- Job: ground the nose of a metal transceiver cage to its panel cut-out, along the top and both sides.
- Nose, from the mouth and board face: 57.25 wide, top face at 9.70, upper corners rounded 0.55 outside. Slots in the roof from 0.4 to 1.6 behind the mouth must be covered.
- Panel: cut-out 58.2 wide and centred, upper edge at 10.2, 4 mm behind the mouth. The nose goes in from behind.
- Underneath, a 0.05 foil on the floor has its lower face at 0.20. The floor's front corners must not drop when a latch is pushed down with about 5 N.
- Contacts no more than 3 mm apart along each edge.
- Indoor air to 70 °C; 300,000 a year.

The panel leaves only 0.475 at the sides and 0.5 on top, so the spring must be thin. I use phosphor bronze foil, 0.05 thick, formed in a progressive die and then nickel plated.

A solid band 1.6 wide runs over the top and down both sides. It covers the roof slots and gives room for spot welds. From its rear edge, 24 arched fingers on top and four at each side point backwards, so the panel slides up their slope from the welded end. They are 1.75 wide at 2.36 pitch.

Each crest stands 0.84 off the shell and is pressed 0.34 to 0.36. As a cantilever 2.56 long that gives 1.5 x 110,000 x 0.05 x 0.36 / 2.56² = 450 MPa. Its tip then bears on the shell, and I estimate 640 at most.

The band's ends reach 1.3 under the floor and hold its corners up. One leg under all 5 N sees 5 / (1.6 x 0.05) = 63 MPa; its foot must be tested.

CAD program (CadQuery, mm):

```python
"""Top spring. A band round the top and both sides of the nose, with fingers that the panel's cut-out squeezes."""

import math

import cadquery as cq

T, R = 0.25, 0.3  # nickel silver strip, inside radius of its folds
PORT_W = 14.0
PORT_H = 8.95
PITCH = PORT_W + T
PORTS = [(i - 1.5) * PITCH for i in range(4)]
SIDE = 2 * PITCH + T / 2  # outer face of a side wall
SILL = 0.5  # top face of the floor, over the board
ROOF = SILL + PORT_H
TOP = ROOF + T
TOP_W = 2 * (SIDE - T - R)
WALL_H = ROOF - R
NECK = 0.15
SMALL_R = 0.2
FOIL = 0.05  # spring-temper phosphor bronze
BAND, FINGER_W, FINGER_PITCH, TOP_FINGERS, SIDE_FINGERS = 1.6, 1.75, 2.36, 24, 4
FOOT_L, FOOT_R = 1.2, 0.1  # the band's ends wrap under the floor's front corners and hold them up
FINGER = [(NECK, 26, 0.4), (1.0, -28, 3.0), (2.15, 0, 0)]
WELD_D, WELD_DIP, WELD_Y, WELD_STEP = 0.5, 0.01, 4.75, 1.8  # pairs of shallow spots that the laser leaves


def beside(station, distance):
    """The point at a distance to the left of a station (x, y, heading)."""
    x, y, heading = station
    return (x - distance * math.sin(heading), y + distance * math.cos(heading))


def bent(profile, width, plane, t):
    """A bent strip. Its middle leaves the plane's origin along x, and a positive angle turns it toward y."""
    at = (0.0, 0.0, 0.0)
    pieces = []  # start, middle (arcs only) and end
    for straight, angle, radius in profile:
        if straight:
            x, y, heading = at
            end = (x + straight * math.cos(heading), y + straight * math.sin(heading), heading)
            pieces.append((at, None, end))
            at = end
        if angle:
            r = math.copysign(radius + t / 2, angle)
            centre = beside(at, r)
            turns = [at[2] + math.radians(angle) * part for part in (0.5, 1)]
            middle, end = [(*beside((*centre, turn), -r), turn) for turn in turns]
            pieces.append((at, middle, end))
            at = end

    strip = cq.Workplane(plane).workplane(offset=-width / 2).moveTo(*beside(pieces[0][0], t / 2))
    there = [(middle, end, t / 2) for _, middle, end in pieces]
    back = [(middle, start, -t / 2) for start, middle, _ in reversed(pieces)]
    for run in (there, back):
        for middle, end, distance in run:
            if middle:
                strip = strip.threePointArc(beside(middle, distance), beside(end, distance))
            else:
                strip = strip.lineTo(*beside(end, distance))
        if run is there:
            strip = strip.lineTo(*beside(at, -t / 2))
    return strip.close().extrude(width)


welded = True

under, side_y, top_z = SILL - T - FOIL, SIDE + FOIL / 2, TOP + FOIL / 2
leg = WALL_H - under - FOOT_R
band = [(FOOT_L, 90, FOOT_R), (leg, 90, R + T), (TOP_W, 90, R + T), (leg, 90, FOOT_R), (FOOT_L, 0, 0)]
seats = [
    (cq.Plane((0, 0, top_z), (1, 0, 0), (0, 0, 1)), TOP_FINGERS, [y + dy for y in PORTS for dy in (-WELD_Y, WELD_Y)])
]
seats += [
    (cq.Plane((0, side * side_y, WALL_H - leg / 2), (1, 0, 0), (0, side, 0)), SIDE_FINGERS, [0]) for side in (-1, 1)
]

finger = bent(FINGER, FINGER_W, cq.Plane((-BAND, 0, 0), (-1, 0, 0), (0, 1, 0)), FOIL)
finger = finger.faces("<X").edges("not |Y").fillet(SMALL_R).solids().val()

band_start = (-BAND / 2, FOOT_L + FOOT_R - SIDE, under - FOIL / 2)
spring = bent(band, BAND, cq.Plane(band_start, (0, -1, 0), (-1, 0, 0)), FOIL)
for seat, count, welds in seats:
    fingers = cq.Workplane(seat).rarray(1, FINGER_PITCH, 1, count).eachpoint(lambda loc: finger.moved(loc), True)
    spring = spring.union(fingers)
    if welded:
        spots = (
            cq.Workplane(seat)
            .workplane(offset=FOIL / 2 - WELD_DIP)
            .pushPoints([(-BAND / 2, y + dy) for y in welds for dy in (-WELD_STEP / 2, WELD_STEP / 2)])
            .circle(WELD_D / 2)
            .extrude(2 * WELD_DIP)
        )
        spring = spring.cut(spots)

result = spring
```
